A console's mains socket sits on a small steel panel that stands off the frame. Two stays carry the panel.

- Frame: the flat face of a 40 mm square steel post, S235, is the datum.
- Panel: 2 mm sheet, its back face 156.5 mm from the post and parallel to it.
- Each stay takes one M5 x 12 button screw through the panel.
- The stays are at heights 240 and 370 mm, the socket at 267.
- The mains lead may be tugged with 100 N in any direction.
- The frame is powder coated as a whole, after everything fixed to it is in place.
- Two for each console, 100 a year.

The post is mild steel and gets its coat last, so the stay is S235 too, welded to the post and coated with it. It is a plain turned bar, 156.5 mm long.

The tug sets the diameter. It acts where the lead leaves its plug, about 40 mm in front of the panel. The lower stay takes 79 of the 100 N, at about 200 mm from the weld: 15.8 N m. At Ø12 that is 93 MPa. At Ø8 it would be about 315 MPa, over the steel's 235.

Ø12 also leaves a 3.5 mm wall round the M5 thread. The thread is 11 mm deep, and the screw reaches about 10 mm into it. It is plugged while the frame is coated, or the powder would jam the screw. The other end has no hole, only the same 0.5 mm chamfer, and stands flat on the post for the weld.

The part in build123d (millimetres):

```python
"""Panel stay, drawn on end: z = 0 is the post's face, and z runs out level to the panel."""

import math
from collections import namedtuple
from build123d import *

Z = Vector(0, 0, 1)
PITCH = {2.5: 0.45, 3: 0.5, 4: 0.7, 5: 0.8, 6: 1, 8: 1.25, 10: 1.5, 12: 1.75}  # ISO 261, coarse
TAP_DRILL = {2.5: 2.05, 3: 2.5, 4: 3.3, 5: 4.2, 6: 5, 8: 6.8, 10: 8.5, 12: 10.2}
LEAD = 0.5  # lead-in chamfer of bores and spigots


def sin(degrees):
    return math.sin(math.radians(degrees))


def tan(degrees):
    return math.tan(math.radians(degrees))


def frame(origin, z, x=None):
    """The place whose z, and x, point these ways."""
    return Location(Plane(origin, x_dir=x, z_dir=z))


def outline(corners):
    """A face from its corners: (u, v) is sharp, (u, v, r) is rounded, (u, v, -c) is chamfered."""
    ends, edges = [], []
    for before, here, after in zip([corners[-1], *corners], corners, [*corners[1:], corners[0]]):
        p, size = Vector(*here[:2]), here[2] if len(here) > 2 else 0
        a, b = (Vector(*before[:2]) - p).normalized(), (Vector(*after[:2]) - p).normalized()
        half = a.get_angle(b) / 2
        back = size / tan(half) if size > 0 else -size
        middle = p + (a + b).normalized() * (size / sin(half) - size) if size > 0 else None
        ends.append((p + a * back, middle, p + b * back))
    for (start, middle, end), following in zip(ends, [*ends[1:], ends[0]]):
        if middle is not None:
            edges.append(Edge.make_three_point_arc(start, middle, end))
        elif (end - start).length > 1e-6:
            edges.append(Edge.make_line(start, end))
        if (following[0] - end).length > 1e-6:
            edges.append(Edge.make_line(end, following[0]))
    face = Face(Wire(edges))
    return face if face.normal_at().Z > 0 else Face(Wire([edge.reversed() for edge in edges[::-1]]))


def side_view(corners, y=0):
    """An outline in (x, z); with x as the radius, the half section of a turned piece."""
    return Pos(0, y, 0) * (Plane.XZ * outline(corners))


def ring_section(inner, outer, z0, z1, edge=0):
    """The half section of a plain ring between two diameters."""
    return side_view([(inner / 2, z0, -edge * bool(inner)), (outer / 2, z0, -edge), (outer / 2, z1, -edge), (inner / 2, z1, -edge * bool(inner))])


Bore = namedtuple("Bore", "at along d depth tap thread sink ream blind fine", defaults=(0, 0, 0, False, False, 0))


def tapped(at, along, m, thread):
    return Bore(Vector(at), Vector(along), TAP_DRILL[m], thread + 2.5 * PITCH[m], m, thread, blind=True)


def drill(holes):
    """Cuts the holes from the piece in hand; a blind one ends in the drill's point, unless it is reamed."""
    cutters = []
    for hole in holes:
        r, mouth = hole.d / 2, (hole.tap or hole.d) / 2
        section = [(0, -1.5), (hole.sink / 2 + 1.5, -1.5), (mouth, hole.sink / 2 - mouth)] if hole.sink else [(0, -0.01), (mouth, -0.01)]
        section += [(mouth, hole.thread), (r, hole.thread)] if hole.tap else []
        section += [(r, hole.depth), (0, hole.depth + (0 if hole.ream else r / tan(59)))]
        cutters.append(frame(hole.at, hole.along) * Solid.revolve(side_view(section), 360, Axis.Z))
    if cutters:
        add(cutters, mode=Mode.SUBTRACT)


POST = 40
POST_X = 122
COVER_T = 3
SEAM = 0.4
FRONT_BAND = (590, 640, 675)
STAY_D = 12
WORKTOP_LOW = 786


class Console:
    name, place = "Console", Location((-1278, -908, 0), (0, 0, -45))
    half, track, seam = 204, 236, -228
    rows = [(z, -304, 258 - 27 * sin(min(max(z - 300, 0) / 260, 1) * 90) ** 2 + 12 * sin(min(max(z - 560, 0) / 290, 1) * 90) ** 2) for z in range(150, 851, 35)]  # dished front
    smooth, cover_top, skirt = True, WORKTOP_LOW - 2 * SEAM, (-246, 246)
    end_slots, end_blocks, plate_ends, window = 4, (-100, 100), (-295, 222), (-90, 65)
    band = [(-215, 462, 3), (0, 551, 900), (140, FRONT_BAND[0], 350), (400, FRONT_BAND[0], 3), (400, FRONT_BAND[2], 3), (115, FRONT_BAND[2], 350), (-50, 618, 350)]


CONSOLE = Console()
PANEL_T = 2


def pillar_holes(length, lower, upper):
    return [tapped((0, 0, z), along, m, 2.2 * m) for z, along, m in ((0, Z, lower), (length, -Z, upper)) if m]


MAINS_PANEL_X = CONSOLE.rows[0][1] + COVER_T + 0.5
MAINS_STAY_LENGTH = -MAINS_PANEL_X - PANEL_T - POST_X - POST / 2
d = STAY_D
length = MAINS_STAY_LENGTH
lower = 0
upper = 5

with BuildPart() as part:
    revolve(ring_section(0, d, 0, length, LEAD), Axis.Z)
    drill(pillar_holes(length, lower, upper))

result = part.part
```
